- Purpose: backs the two guides into which a card cart is pushed, so that the cart always stops in the same place.
- Datum: x from the midpoint between the guides, z from the floor.
- The guides bolt to two steel pads, each 80 mm wide and 134 mm high, centred at x ±220 and z 686. The pads' rear faces lie 30 mm behind the cabinet's skin.
- At each side stands a steel post, 40 mm square, with its front face in that same plane. The posts' facing sides are at x ±325.
- Load: an operator's push on the cart, rearward at the pads, and sometimes above or below their middle.
- Dry indoor air.
- Quantity: 20 a year.

The pads need a stiff member directly behind them, since the cabinet's skin would give under a push. A square tube of 40 × 40 × 3 mm, 650 mm long, fits between the posts. Being as deep as they are, it lies flush with them in front, where the pads are welded on.

It is centred at 686 mm, so a push at the middle of the pads only bends it. A push higher or lower also twists it, and a closed tube resists that far better than an angle or channel of the same wall.

With 100 N on each pad, 105 mm from the posts, the tube bends about 0.014 mm there, with its ends taken as free to turn. The guides hold their place.

S235 welds readily to posts and pads. The rail itself needs only two square saw cuts and no holes, because the guides' threads are in the pads.

The part in OpenSCAD (millimetres):

```openscad
// Cart rail.

$fn = 96;

TUBE = 40;
TUBE_WALL = 3;
HATCH_POST_X = 345;

eps = 0.01;

length = 2 * (HATCH_POST_X - TUBE / 2);

module rounded_square(size, radius) {
    offset(r = radius)
        square(size - 2 * radius, center = true);
}

// A square tube along x, centred on the origin.
module tube(length, size = TUBE, wall = TUBE_WALL) {
    rotate([90, 0, 90])
        difference() {
            linear_extrude(height = length, center = true)
                rounded_square(size, wall + 1);
            linear_extrude(height = length + 2 * eps, center = true)
                rounded_square(size - 2 * wall, 1);
        }
}

tube(length);
```
